- Purpose: a soft, secure hold on the flat steel handle of a wrench, for a gloved hand 110 mm across.
- Datum: the front end of the handle's seat, on its centreline.
- Seat: 129.5 mm long, 7 mm thick, widening from 25 to 32 mm.
- Both ends of the seat slant at 20° across the handle and rise 1.5 mm on each face to steel 10 mm thick. The tail beyond is up to 33 mm wide.
- Each face of the seat has a flute 15 mm wide and 1.5 mm deep, which stops about 10 mm short of each end.
- Pull: 400 N in use, 2,200 N at proof, across the handle in its flat plane.
- The wrench's head is 20 mm thick; the grip should not be thicker.
- Outdoors from -20 to 60 °C, with oil and rain.
- 50,000 a year; the wrench's size is to be marked on it.

A finished sleeve would have to stretch over a tail that is thicker and wider than the seat, and could then creep. I injection mould the grip in TPE straight onto the plated handle. The material fills both flutes and lies between the slanted shoulders, so it is keyed against sliding.

It is 128 mm long, which takes the gloved hand. At 15 mm thick it stays inside the head's 20 mm and has 4 mm of rubber on each face, or 5.5 mm over the flutes. The width grows from 31 mm at the front to 40 mm near the tail, so a hand that slips outward meets a wider section. The sides are fully rounded for the palm.

The ends follow the 20° slant of the shoulders, and their edges have a 1.2 mm radius. A panel of 27 × 10.5 mm, sunk 0.8 mm into one face, takes the size marking below the rubbing surface.

CAD program (FreeCAD, mm):

```python
"""Grip.

x, called u in the sizes, runs along the handle's centreline toward the tail. The front end of the seat, the brief's datum, is at x = 95.3.
"""

import FreeCAD as App
import Part
from FreeCAD import Vector
from math import cos, radians, tan

DRAFT, EDGE_R, FLOOR_R, RIM_R = 7, 1.5, 2, 1
SLANT = 20  # of the grip's ends
WAIST_U, WAIST_W, HANDLE_TAPER = 75, 24, 1.6
NECK_T, SEAT_T = 10, 7  # thickness of the bare handle and of the steel under the grip
SHOULDER_GAP, SHOULDER_RUN = 0.7, 1.5
FLUTE_W, FLUTE_DEPTH, FLUTE_END = 15, 1.5, 10  # I-section under the grip, which it keys
GRIP_U0, GRIP_U1, GRIP_EDGE_R = 96, 224, 1.2
GRIP_WIDTHS = [(88, 31), (118, 32.5), (148, 35.5), (178, 39), (205, 40), (234, 39.5)]  # u, width
GRIP_T = 15
PANEL_U, PANEL_L, PANEL_W, PANEL_DEPTH = 116.5, 27, 10.5, 0.8

X, Y, Z = Vector(1, 0, 0), Vector(0, 1, 0), Vector(0, 0, 1)


def slope(angle):
    return tan(radians(angle))


def half_width(u):
    return WAIST_W / 2 + (u - WAIST_U) * slope(HANDLE_TAPER)


def polygon_face(points):
    return Part.Face(Part.makePolygon(points + points[:1]))


def slot_wire(center, along, across, length, width):
    """Slot with round ends; length is overall."""
    end = along * (length / 2)
    straight = along * ((length - width) / 2)
    side = across * (width / 2)
    p1, p2 = center - straight + side, center + straight + side
    p3, p4 = center + straight - side, center - straight - side
    return Part.Wire([
        Part.LineSegment(p1, p2).toShape(),
        Part.Arc(p2, center + end, p3).toShape(),
        Part.LineSegment(p3, p4).toShape(),
        Part.Arc(p4, center - end, p1).toShape(),
    ])


def frame_forging():
    """The straight part of the handle, along x."""
    neck, seat, run = NECK_T / 2, SEAT_T / 2, SHOULDER_RUN
    reach = (GRIP_U1 - GRIP_U0) / 2 * cos(radians(SLANT)) + SHOULDER_GAP
    middle = (GRIP_U0 + GRIP_U1) / 2

    # Each drafted side is swept along its own edge; the handle is what they share
    waist, top = half_width(WAIST_U), neck + 1
    inset = top * slope(DRAFT) / cos(radians(HANDLE_TAPER))
    side = polygon_face([
        Vector(WAIST_U, -50, 0), Vector(WAIST_U, waist, 0),
        Vector(WAIST_U, waist - inset, top), Vector(WAIST_U, -50, top),
    ]).extrude(Vector(240 - WAIST_U, half_width(240) - waist, 0))
    forging = side.common(side.mirror(Vector(), Y))

    # Seat for the grip, between two slanted shoulders
    shoulder = [(reach, seat), (reach + run, neck), (reach + 30, neck), (reach + 30, neck + 5)]
    outline = shoulder + [(-x, z) for x, z in shoulder[::-1]]
    clearance = polygon_face([Vector(x, -50, z) for x, z in outline]).extrude(Y * 100)
    corners = [
        e for e in clearance.Edges
        if abs(e.CenterOfMass.y) < 1 and e.CenterOfMass.z < seat + 0.1
    ]
    clearance = clearance.makeFillet(1, corners)
    corners = [
        e for e in clearance.Edges
        if abs(e.CenterOfMass.y) < 1
        and abs(e.CenterOfMass.z - neck) < 0.1
        and abs(e.CenterOfMass.x) < reach + 2
    ]
    clearance = clearance.makeFillet(2, corners)
    clearance = clearance.rotated(Vector(), Z, SLANT).translated(Vector(middle, 0, 0))
    forging = forging.cut(clearance).removeSplitter()
    forging = forging.makeFillet(EDGE_R, [
        e for e in forging.Edges
        if e.CenterOfMass.z > 3 and abs(e.CenterOfMass.y) > 10
    ])

    # Flute under the grip
    floor = seat - FLUTE_DEPTH
    flute = Part.Face(slot_wire(
        Vector(middle, 0, floor), X, Y, GRIP_U1 - GRIP_U0 - 2 * FLUTE_END, FLUTE_W
    )).extrude(Z * (2 * FLUTE_DEPTH))
    flute = flute.makeChamfer(
        FLUTE_DEPTH, [e for e in flute.Edges if e.CenterOfMass.z < floor + 0.01])
    flute = flute.makeFillet(
        FLOOR_R, [e for e in flute.Edges if e.CenterOfMass.z < floor + 0.01])
    forging = forging.cut(flute).removeSplitter()
    forging = forging.makeFillet(RIM_R, [
        e for e in forging.Edges
        if GRIP_U0 + FLUTE_END < e.CenterOfMass.x < GRIP_U1 - FLUTE_END
        and abs(e.CenterOfMass.y) < FLUTE_W / 2 + 0.5
        and abs(e.CenterOfMass.z - seat) < 0.1
    ])
    return forging.fuse(forging.mirror(Vector(), Z)).removeSplitter()


def grip_body():
    sections = [slot_wire(Vector(u, 0, 0), Y, Z, width, GRIP_T) for u, width in GRIP_WIDTHS]
    lean = 30 * slope(SLANT)
    between_ends = polygon_face([
        Vector(GRIP_U0 + lean, -30, -GRIP_T), Vector(GRIP_U1 + lean, -30, -GRIP_T),
        Vector(GRIP_U1 - lean, 30, -GRIP_T), Vector(GRIP_U0 - lean, 30, -GRIP_T),
    ]).extrude(Z * (2 * GRIP_T))
    body = Part.makeLoft(sections, True, False, False, 8).common(between_ends)
    ends = [f for f in body.Faces if isinstance(f.Surface, Part.Plane)]
    body = body.makeFillet(GRIP_EDGE_R, [e for f in ends for e in f.Edges])

    # Sunken panel
    panel = Part.makeBox(
        PANEL_L, PANEL_W, 2 * PANEL_DEPTH,
        Vector(PANEL_U - PANEL_L / 2, -PANEL_W / 2, GRIP_T / 2 - PANEL_DEPTH))
    return body.cut(panel)


# Moulded onto the handle, filling its flutes
result = grip_body().cut(frame_forging()).removeSplitter()
Part.show(result)
```
